Each drive wheel of a floor robot turns on a short axle that sticks out of one side of its gearbox. Measure along the axle from the gearbox's mounting face; plus is into the box.

- Wheel hub: hexagon socket, 5.05 mm across flats, -15.5 to -8.5, then a 6.4 mm round bore to -5. An M3 x 8 screw clamps the hub's 2 mm floor against the axle's end.
- Inner bush: 6.04 mm bore, -3.5 to 2.5.
- Gear: acetal, pressed on, 5.96 mm bore, 2.7 to 10.6.
- Outer bush: 4.04 mm bore, 10.8 to 14.8. Free room ends at 16.
- With the gear already on it, the axle goes in through the inner bush from inside the box.
- Load: 36 N at -10.5 and 0.35 N m.
- Damp floors.
- Quantity: 60,000 a year.

Every step gets smaller from the middle toward the ends, which suits cold heading: a 6 mm shank, a tail extruded to 4 mm and a hexagon formed in the die. Nothing but the threaded hole has to be cut. Low-carbon steel forms well and is strong enough. Bare or only blackened, it would rust on damp floors, so it needs 5 µm of nickel, laid on before the hole is drilled. That adds 0.01 mm to the diameter and leaves 0.03 mm of play in the bushes.

The hexagon measures 5.8 mm over its corners, so it passes through the 6 mm bush during assembly. It carries the torque, and the screw only clamps. The M3 thread is 7.5 mm deep for the 6 mm of screw that reaches it.

The wheel's load acts 10 mm from the inner bush's middle: 36 x 10 / 21 = 17 MPa in the shank. The weakest section in torsion is the hexagon round the thread. Taken as a 5 mm tube with a 3 mm bore, it sees 16 MPa at 0.35 N m.

A taper from 9 to 10.6 mm joins shank and tail and leads the shank into the gear.

A smooth shank wouldn't hold the gear. With the nickel on, the 0.05 mm press grips with about 11 MPa when new, good for 0.15 x 11 x 3.14 x 6² x 6.3 / 2 = 590 N mm, but acetal creeps and keeps about half: 0.29 N m against 0.35. So the shank has a straight knurl from 3.5 to 8.5 mm, 6.15 mm over its 36 crests, which bite 0.1 mm into the gear. At 0.35 N m their flanks press on the acetal with 350 / (36 x 0.1 x 5 x 3) = 6.5 MPa, about a tenth of its yield strength. The knurl is rolled before the nickel is laid on, not cut, and stays clear of the inner bush.

The part in FreeCAD (millimetres):

```python
"""Axle."""

import math

import FreeCAD as App
import Part
from FreeCAD import Vector

CASE_DEPTH = 15.5
AXLE_D, AXLE_TAIL, AXLE_HEX, AXLE_END, AXLE_SHOULDER = 6, 4, 5, -15.5, -5
OUTPUT_SPAN = (2.7, 10.6)


def disc(d, z0, z1):
    return Part.makeCylinder(d / 2, z1 - z0, Vector(0, 0, z0))


def prism(points, z0, z1):
    corners = [Vector(x, y, z0) for x, y in points]
    return Part.Face(Part.makePolygon(corners + corners[:1])).extrude(Vector(0, 0, z1 - z0))


def turned(profile):
    """A profile of (r, z) points, revolved about z."""
    corners = [Vector(r, 0, z) for r, z in profile]
    face = Part.Face(Part.makePolygon(corners + corners[:1]))
    return face.revolve(Vector(0, 0, 0), Vector(0, 0, 1), 360)


AXLE_PROFILE = [(0, AXLE_END), (AXLE_D / 2, AXLE_END), (AXLE_D / 2, OUTPUT_SPAN[1] - 1.6), (AXLE_TAIL / 2, OUTPUT_SPAN[1]), (AXLE_TAIL / 2, CASE_DEPTH - 0.4), (AXLE_TAIL / 2 - 0.4, CASE_DEPTH), (0, CASE_DEPTH)]
AXLE_THREAD = (3, 7.5, 9.5)  # M3, tapped and drilled depth
AXLE_KNURL, KNURL_SPAN = (6.15, 36, 0.2), (3.5, 8.5)  # rolled, under the gear: diameter over the crests, grooves, their depth


def hexagon(across, z0, z1):
    r = across / 2 / math.cos(math.radians(30))
    angles = [math.radians(60 * i) for i in range(6)]
    return prism([(r * math.cos(a), r * math.sin(a)) for a in angles], z0, z1)


def knurl_grooves(across, count, depth):
    """The V-shaped grooves between a straight knurl's crests."""
    r = across / 2
    groove = prism([(r + depth, 0), (r, depth), (r - depth, 0), (r, -depth)], *KNURL_SPAN)
    return [groove.rotated(Vector(0, 0, 0), Vector(0, 0, 1), i * 360 / count) for i in range(count)]


d, tapped, drilled = AXLE_THREAD
axle = turned(AXLE_PROFILE)
axle = axle.fuse(disc(AXLE_KNURL[0], *KNURL_SPAN)).removeSplitter()
axle = axle.cut(knurl_grooves(*AXLE_KNURL))
axle = axle.cut(disc(AXLE_D + 1, AXLE_END, AXLE_SHOULDER).cut(hexagon(AXLE_HEX, AXLE_END, AXLE_SHOULDER)))
axle = axle.cut(turned([(0, AXLE_END), (d / 2, AXLE_END), (d / 2, AXLE_END + tapped), (1.25, AXLE_END + tapped), (1.25, AXLE_END + drilled), (0, AXLE_END + drilled + 0.75)]))

result = axle.removeSplitter()
Part.show(result)
```
